One phase of a choke is wound on this part, which then slides over an iron limb and insulates the coil from it, with a 3 kV test.

From the limb's axis at mid-height:
- the limb measures 50 mm wide and 82 mm deep; tie bars 30 mm wide, midway on its front and rear, bring the depth there to 86 mm;
- 180 mm of height lies between a steel foot's edge below, on which the part stands, and a clamp plate above; both are 3 mm thick and start 43 to 43.5 mm front and rear;
- the next phase is 100 mm away.

The winding is flat aluminium wire, 12.5 x 2.65 mm, in five layers: 15 mm of build and 148 mm of length. It must not bend tighter than 5.3 mm. Its start leaves upward, 50.5 mm in front of the axis.

Air has to reach the winding, which runs at about 120 °C. Flame-retardant; 6,000 a year.

With 6,000 a year and this many features, it is an injection moulding in flame-retardant PA6-GF30. Two mould halves form the winding room, and two end slides form the bore and the outer sides of the flanges.

The bore is 51 x 87 mm at the waist and opens by 0.6° toward both ends, so the slides release. The tube outside is 56.5 x 92 mm with 5.5 mm corners for the wire. Its wall runs from 2.75 mm down to about 1.5 near the ends.

Flanges of 97 x 134 mm leave 3 mm to the next phase and stand 6 mm proud of the winding in front. Between them is 151.7 mm. Collars 11 mm high stand on the foot and keep the flanges away from earthed steel; ribs brace them. Total height is 179.5 mm, half a millimetre free.

Slots in the flanges let air through. A 16 x 4.6 mm opening passes the start lead, repeated front, rear, top and bottom, so the part fits any way round.

The part in CadQuery (millimetres):

```python
"""Bobbin."""

from math import radians, tan
import cadquery as cq

LIMB = 50  # width of a limb, height of a yoke
STACK = 82
WINDOW_H = 180
TIE_T = 2
PLATE_Y = STACK / 2 + TIE_T
DRAFT = 0.6
BOBBIN_H = WINDOW_H - 0.5
BORE_W, BORE_D, BORE_R = LIMB + 1, 2 * PLATE_Y + 1, 3.5  # at the waist
FORMER_W, FORMER_D, FORMER_R, ROOT_R = 56.5, 92, 5.5, 1  # the tube under the winding
FLANGE_W, FLANGE_D, FLANGE_T, FLANGE_R = 97, 134, 2.2, 8
COLLAR_H, COLLAR_T, COLLAR_TOP = 11, 2.2, 74
FLANGE_Z = BOBBIN_H / 2 - COLLAR_H
ROOM_Z = FLANGE_Z - FLANGE_T - FLANGE_D / 2 * tan(radians(DRAFT))
RIB_T, RIB_L, RIB_X = 2, 19, (-33, -26, 26, 33)
NOTCH_W, NOTCH_L, NOTCH_X = 3, 6, (-20, -9, 9, 20)
VENT_W, VENT_L, VENT_X, VENT_Y = 4.5, 24, 40, 17
ENTRY_W, ENTRY_D = 16, 4.6
LAYER_T = 3
START_Y = FORMER_D / 2 + 1.5 * LAYER_T

slope = tan(radians(DRAFT))
collar_y = BORE_D / 2 + FLANGE_Z * slope + COLLAR_T / 2

# flange, thinner toward its front and rear rims
rim = FLANGE_Z - FLANGE_T
bobbin = (
    cq.Workplane("YZ", origin=(-FLANGE_W / 2, 0, 0))
    .polyline([(0, ROOM_Z), (FLANGE_D / 2, rim), (FLANGE_D / 2, FLANGE_Z), (-FLANGE_D / 2, FLANGE_Z), (-FLANGE_D / 2, rim)])
    .close()
    .extrude(FLANGE_W)
    .edges("|Z")
    .fillet(FLANGE_R)
)

# its sides are crowned for draft
x, y = FORMER_W / 2 - FORMER_D / 2 * slope, FORMER_D / 2
former = (
    cq.Workplane("XY")
    .polyline([(FORMER_W / 2, 0), (x, y), (-x, y), (-FORMER_W / 2, 0), (-x, -y), (x, -y)])
    .close()
    .extrude(FLANGE_Z)
    .edges("|Z and (>Y or <Y)")
    .fillet(FORMER_R)
)
root = cq.selectors.BoxSelector(
    (-FORMER_W / 2 - 1, -FORMER_D / 2 - 1, ROOM_Z - 0.1),
    (FORMER_W / 2 + 1, FORMER_D / 2 + 1, rim),
)
bobbin = bobbin.union(former).edges(root).fillet(ROOT_R)

bore = cq.Sketch().rect(BORE_W, BORE_D).vertices().fillet(BORE_R)
bobbin = bobbin.cut(cq.Workplane("XY").placeSketch(bore).extrude(FLANGE_Z, taper=-DRAFT))

for side in (-1, 1):
    # collar: stands on the foot, and ends just under the clamp
    collar = (
        cq.Workplane("XY", origin=(0, side * collar_y, FLANGE_Z))
        .rect(FLANGE_W - 2, COLLAR_T)
        .workplane(offset=COLLAR_H)
        .rect(COLLAR_TOP, COLLAR_T - 0.4)
        .loft()
    )
    bobbin = bobbin.union(collar)
    for x in RIB_X:
        rib = (
            cq.Workplane("XY", origin=(0, 0, FLANGE_Z))
            .moveTo(x, side * (collar_y + RIB_L / 2))
            .rect(RIB_T, RIB_L)
            .workplane(offset=COLLAR_H - 0.5)
            .moveTo(x, side * (collar_y + 1))
            .rect(RIB_T - 0.4, 2)
            .loft()
        )
        bobbin = bobbin.union(rib)

floor = cq.Workplane("XY", origin=(0, 0, ROOM_Z))
vents = (
    floor.rarray(2 * VENT_X, 2 * VENT_Y, 2, 2)
    .slot2D(VENT_L, VENT_W, 90)
    .extrude(FLANGE_Z - ROOM_Z)
)
bobbin = bobbin.cut(vents)
for side in (-1, 1):
    entry = (  # for the start lead
        cq.Workplane("XY", origin=(0, side * START_Y, ROOM_Z))
        .rect(ENTRY_W, ENTRY_D)
        .extrude(FLANGE_Z - ROOM_Z)
        .edges("|Z")
        .fillet(1)
    )
    bobbin = bobbin.cut(entry)
notches = (
    cq.Workplane("XY", origin=(0, 0, ROOM_Z))
    .pushPoints([(x, side * FLANGE_D / 2) for x in NOTCH_X for side in (-1, 1)])
    .slot2D(2 * NOTCH_L, NOTCH_W, 90)
    .extrude(FLANGE_Z - ROOM_Z)
)
bobbin = bobbin.cut(notches)

result = bobbin.mirror("XY", union=True)
```
